The battery tub of a patrol robot has a floor and two upright end walls of 3 mm aluminium, 564 mm wide and 284 mm apart inside; two of these plates close its flanks, 100 a year. Heights are from the floor's top. Along each flank the floor's edge turns up 23 mm, 6.5 mm outside the end walls' edges, and is open at the corners for water. The walls hang on the frame by bolts 229 mm up and end at 239. Each has M6 nuts at 71, 149 and 227 mm, set 16 mm in from its upright edge. Inside, 36 mm in from that edge, an air duct is held by two M5 screws at 149 mm, 70 and 10 mm off the middle, both toward the front. A bump brings up to 500 N lengthwise into the floor on each flank, and the walls must not lean. One plate comes off from outside for the battery.

Left alone, the end walls would take the bump in bending: 500 N on 229 mm of 3 mm sheet moves them about 6 mm, even with their ends held square. A plate between them carries it as shear instead, at 500 / (283 × 2) = 0.9 MPa, so 2 mm of 5052 is plenty.

It is a channel, laser-cut and bent twice. The web is 283 mm wide, 1 mm less than the gap between the walls. A web of the full 284 mm would leave no play for paint and the scatter of two bent sheets, so a plate could jam. The screws draw the flanges to the walls. The flanges turn outward, 36 mm deep, so all six M6 screws can be reached from the flank and the plate lifts off without disturbing anything inside.

The plate is 234 mm high and starts 5 mm above the floor, which leaves a slot for water to drain. Both plates have the two 5.5 mm duct holes, though only one plate uses them; that keeps a single part for both flanks.

CAD program (CadQuery, mm):

```python
"""Tub side. Stands between the tub's walls with its flanges outward; the left one comes off for the battery.

Drawn lying on its web: y runs up the tub, z outward, and x to the front on the duct's flank. The origin is 122 mm above the floor's top.
The heights below are from the road, which lies 129 mm under the floor's top."""

import cadquery as cq

CLEAR = {3: 3.4, 4: 4.5, 5: 5.5, 6: 6.6, 8: 9}

CROSS = (50, 30, 2, 3)
CROSS_X = 160
TUB_T = 3
TUB_TOP = 368
TUB_WALL_HALF = 282
TUB_X = CROSS_X - CROSS[1] / 2
SIDE_Y, SIDE_T, SIDE_FOOT, SIDE_SCREW_Y, SIDE_SCREWS_Z = 246, 2, 134, 266, (200, 278, 356)  # two shear plates make a box of the tub, and lead a bump into the cross members
SIDE_PLAY = 1  # between the tub's walls, for paint and the scatter of two bent sheets; the screws take it up
SIDE = (TUB_TOP - SIDE_FOOT, 2 * (TUB_X - TUB_T) - SIDE_PLAY, TUB_WALL_HALF - SIDE_Y, SIDE_T)
SIDE_Z = (TUB_TOP + SIDE_FOOT) / 2
DUCT_SCREWS_X = (-70, -10)
DUCT_SCREW_Z = 278


def bent_block(wide, long, high, radius):
    """A block that stands on z = 0, its two long bottom edges rounded."""
    return (
        cq.Workplane("XY")
        .box(wide, long, high, centered=(True, True, False))
        .edges("|Y and <Z")
        .fillet(radius)
    )


SIDE_FLANGE_HOLES = [(z - SIDE_Z, SIDE_SCREW_Y - SIDE_Y) for z in SIDE_SCREWS_Z]
SIDE_DUCT_HOLES = [(-x, DUCT_SCREW_Z - SIDE_Z) for x in DUCT_SCREWS_X]

long, wide, high, thick = SIDE
inside = bent_block(wide - 2 * thick, long, high, thick).translate((0, 0, thick))
flange_holes = (
    cq.Workplane("YZ", origin=(-wide / 2, 0, 0))
    .pushPoints(SIDE_FLANGE_HOLES)
    .circle(CLEAR[6] / 2)
    .extrude(wide)
)
duct_holes = cq.Workplane("XY").pushPoints(SIDE_DUCT_HOLES).circle(CLEAR[5] / 2).extrude(thick)

side = bent_block(wide, long, high, 2 * thick).cut(inside).cut(flange_holes).cut(duct_holes)

result = side
```
